- At each end of a fuse link's porcelain tube, joins a strap to the outer contact cap. Carries 63 A continuously.
- Datum: the tube's end face, outward positive.
- Tube: ground seat 71.77 mm across, down to a step at -14.5 mm; the end's outer edge has a 1.5 mm chamfer. An O-ring needs the 2.2 mm above that step. A 0.5 mm washer, 66 mm across, lies on the end.
- Outer cap, fitted last: bore 74.00 mm up to +0.4 mm, inside corner radius 1.8 mm. Its shoulder rests on this part at +1.7 mm; beyond that it is 42.6 mm across inside.
- Strap: two legs 16 x 0.8 mm, 34.0 mm over their outer faces, ending at +13.7 mm. Lengths vary, so they must slide until joined here with tongs, before the outer cap.
- Sand and a striker housing 18.5 mm across pass through the middle.
- Short circuit: 2.8 MPa; the outer cap takes the thrust.
- Sealed, dry space. 40,000 a year.

The strap has to be joined in the open, so this part brings the joint out beyond the tube. It is drawn from 1.2 mm copper sheet, with a six-sided socket standing 12 mm proud. Tongs can grip leg and wall together there.

- **Socket:** 34 mm across flats. Its 3 mm corners leave flats of 16.2 mm for the 16 mm legs, which slide until brazed. A 3.6 mm radius at the entry leads them in. Outside, the corners measure 40.7 mm, inside the cap's 42.6 mm.
- **Press seat:** turned to 74.07 mm after drawing, because the fit is only 0.07 mm tight. The joint carries current dry, so the part is silvered.
- **Sleeve:** 1.0 mm thick after turning. Its section is π × 73.1 × 1.0 = 230 mm², or 0.3 A/mm². The 72.07 mm bore leaves 0.15 mm all round for cement, and the sleeve stops 2.2 mm above the step for the O-ring.

CAD program (CadQuery, mm):

```python
"""Inner cap. The socket centres the strap and holds its legs out for the brazing tongs; the sand goes in through it.

z = 0 is the top of the flange, 1.7 mm outward of the tube's end face; +z points outward.
"""

import cadquery as cq

SKIRT_D = 76
CAP_T = 1.2
SKIM = 0.2
INNER_L, INNER_R = 14, 3.6
SOCKET_H, SOCKET_CORNER = 12, 3  # the inner cap's six-sided socket for the strap
TIGHT = 0.07
RIBS = 6
STRAP_BASE = 34
SKIRT_T = CAP_T - SKIM
SKIRT_BORE = SKIRT_D - 2 * SKIRT_T
INNER_D = SKIRT_BORE + TIGHT


def drawn_shell(sleeve, depth, wall, radius):
    """A round drawn cup, from the radius of its wall's middle line, its depth and its outside corner radius."""
    return (
        cq.Workplane("XY")
        .circle(sleeve + wall / 2)
        .extrude(-depth)
        .edges(">Z")
        .fillet(radius)
        .faces("<Z")
        .shell(-wall)
    )


def hexagon(across, corner, bottom):
    """A six-sided prism with rounded corners, two of its flats facing along y, from bottom up to the socket's top."""
    return (
        cq.Workplane("XY", origin=(0, 0, bottom))
        .polygon(RIBS, across, circumscribed=True)
        .extrude(SOCKET_H - bottom)
        .edges("|Z")
        .fillet(corner)
    )


turned = True

sleeve = (INNER_D - CAP_T) / 2 + SKIM
cap = drawn_shell(sleeve, INNER_L, CAP_T, INNER_R)
if turned:
    cap = cap.intersect(cq.Workplane("XY").circle(INNER_D / 2).extrude(-INNER_L))
cap = cap.union(hexagon(STRAP_BASE + 2 * CAP_T, SOCKET_CORNER + CAP_T, 0))
cap = cap.cut(hexagon(STRAP_BASE, SOCKET_CORNER, -SOCKET_H))

# the socket's edges at the flange's underside, then at its top
reach = 0.75 * STRAP_BASE
for z, radius in (-CAP_T, INNER_R), (0, INNER_R - CAP_T):
    rim = cq.selectors.BoxSelector(
        (-reach, -reach, z - 0.1), (reach, reach, z + 0.1), boundingbox=True
    )
    cap = cap.edges(rim).fillet(radius)

result = cap
```
